This is the top of a mobile robot's base and the floor of its control cabinet. Ten a year; allow for 35 kg on it.

From the base's centre, x across, y forward:
- Posts below, M8 threads: (±258, ±150), (±118, ±322). Cabinet boxes cover the two at y = −322.
- Cover rails below, M4 threads: (±292, ±100), (±292, ±205), (±158, ±357), (±194, ±357).
- Cabinet bars above, M5 threads: (±295.5, −360.5), (±295.5, 18.5).
- Boxes and fans above, M4 screws: x 49 and 231 at y −310 and −70; x −236 and −54 at −320 and −140; x −39 and 35 at −280 and −185; −241 and −139 at −60; −119 and −37 at −40; ±268 at −165 and −9.

The arm's posts fill a 190 mm square round (0, 245) and must not touch. A 45 mm cable bundle rises at (0, −110). The 3 mm covers end underneath, inner faces at x ±306, y ±371. It is wiped.

All interfaces lie on two parallel faces, so the deck is one laser-cut plate, then countersunk and tapped. It is 6.35 mm 6061-T6. The M8 countersinks are 4.5 mm deep, which leaves 1.85 mm under the heads; they must be flush because boxes stand over two of them. The same thickness gives the M4 threads nine turns, so no loose nuts are needed underneath.

Taken as a strip 400 mm wide over the 516 mm between posts, the deck sags about 1 mm under 35 kg, with 8 MPa of stress. It needs no ribs.

The outline is 618 × 748 mm, level with the covers' outer faces. A 196 mm square opening leaves the arm's posts 3 mm clear on each side, so the arm does not load the deck. The cable hole is 56 mm, with room for a rubber edge round the bundle. The cabinet bars are screwed from below with sunk heads. Outline and openings have their edges broken by 0.3 mm on both faces before the deck is coated: the white powder coat would cover sharp edges only thinly, and they could cut a wiping hand.

CAD program (FreeCAD, mm):

```python
"""Deck."""

import FreeCAD as App
import Part
from FreeCAD import Vector

PANEL = 3.04
SLAB = 6.35
EDGE_BREAK = 0.3  # on both faces, round the outline and the openings
CLEARANCE = {2: 2.4, 2.5: 2.9, 3: 3.4, 4: 4.5, 5: 5.5, 6: 6.6, 8: 9}
COVER_X, COVER_Y = 306, 371  # inner faces of the covers
DECK_POSTS = [(258, 150), (118, 322)]
RAIL_FOOT = {"side": (-205, 100, 205, -100), "end": (-194, -158, 158, 194)}
CAB_X, CAB_REAR, CAB_L, BAR = 306, -371, 400, 15
CAB_MID = CAB_REAR + CAB_L / 2
BAR_X, BAR_Y = CAB_X - PANEL - BAR / 2, CAB_L / 2 - PANEL - BAR / 2
FAN_X = 288
FAN_Y = -87
FAN_FOOT = (20, 78)
DECK_HOLE = (0, -110, 56)
ARM_Y = 245
RISER = 200
UNITS = {  # size, place
    "Arm controller": ((170, 280, 150), (140, -190)),
    "Computer": ((170, 220, 90), (-145, -230)),
    "Safety relay": ((62, 100, 100), (-2, -280)),
    "Standby battery": ((62, 76, 110), (-2, -185)),
    "Network switch": ((90, 60, 30), (-190, -60)),
    "UV driver": ((70, 50, 30), (-78, -40))}
EAR = 12
EAR_SCREW = 4
Z = Vector(0, 0, 1)


def four(x, y):
    return [(-x, -y), (x, -y), (-x, y), (x, y)]


def sunk(m, at, along):
    sink = round(2.24 * m + 0.1, 1)  # ISO 10642
    at = Vector(*at)
    hole = Part.makeCylinder(CLEARANCE[m] / 2, SLAB + 2, at - along, along)
    return hole.fuse(Part.makeCone(sink / 2, 0, sink / 2, at, along))


def tapped(m, x, y):
    return Part.makeCylinder(m / 2, SLAB + 2, Vector(x, y, -1))


ALL_DECK_POSTS = [p for at in DECK_POSTS for p in four(*at)]
BARS = [(x, CAB_MID + y) for x, y in four(BAR_X, BAR_Y)]
FACES = [("end", 0, COVER_Y), ("side", 90, COVER_X), ("end", 180, COVER_Y), ("side", 270, COVER_X)]  # rear, right, front, left
RAIL_HOLE_IN = 14


def turned_by(angle, x, y):
    p = App.Rotation(Z, angle).multVec(Vector(x, y, 0))
    return p.x, p.y


def ears_of(name):
    length, width, _ = UNITS[name][0]
    reach = length / 2 + EAR / 2
    return four(reach, width / 2 - 20) if width > 150 else [(-reach, 0), (reach, 0)]


def unit_holes():
    return [tapped(EAR_SCREW, x + dx, y + dy) for name, (_, (x, y)) in UNITS.items() for dx, dy in ears_of(name)]


RAIL_FEET = [turned_by(angle, x, RAIL_HOLE_IN - out) for kind, angle, out in FACES for x in RAIL_FOOT[kind]]
FAN_FEET = [(side * (FAN_X - FAN_FOOT[0]), FAN_Y + y) for side in (-1, 1) for y in (-FAN_FOOT[1], FAN_FOOT[1])]
DECK_HOLES = ([sunk(8, (x, y, SLAB), -Z) for x, y in ALL_DECK_POSTS]
              + [sunk(4, (x, y, SLAB), -Z) for x, y in RAIL_FEET] + [sunk(5, (x, y, 0), Z) for x, y in BARS]
              + [tapped(4, x, y) for x, y in FAN_FEET] + unit_holes())


def rounded_block(length, width, radius, y=0):
    """A block as thick as the slab, centred on (0, y), with rounded upright edges."""
    block = Part.makeBox(length, width, SLAB, Vector(-length / 2, y - width / 2, 0))
    return block.makeFillet(radius, [e for e in block.Edges if abs(e.CenterOfMass.z - SLAB / 2) < 0.01])


def make_deck():
    deck = rounded_block(2 * (COVER_X + 3), 2 * (COVER_Y + 3), 3)
    deck = deck.cut(rounded_block(RISER - 4, RISER - 4, 3, ARM_Y))
    x, y, d = DECK_HOLE
    deck = deck.cut(Part.makeCylinder(d / 2, SLAB + 2, Vector(x, y, -1)))
    rims = [e for e in deck.Edges if abs(e.CenterOfMass.z - SLAB / 2) > SLAB / 2 - 0.01]
    deck = deck.makeChamfer(EDGE_BREAK, rims)  # before the screw holes, which keep their own mouths
    return deck.cut(DECK_HOLES)


result = make_deck()
Part.show(result)
```
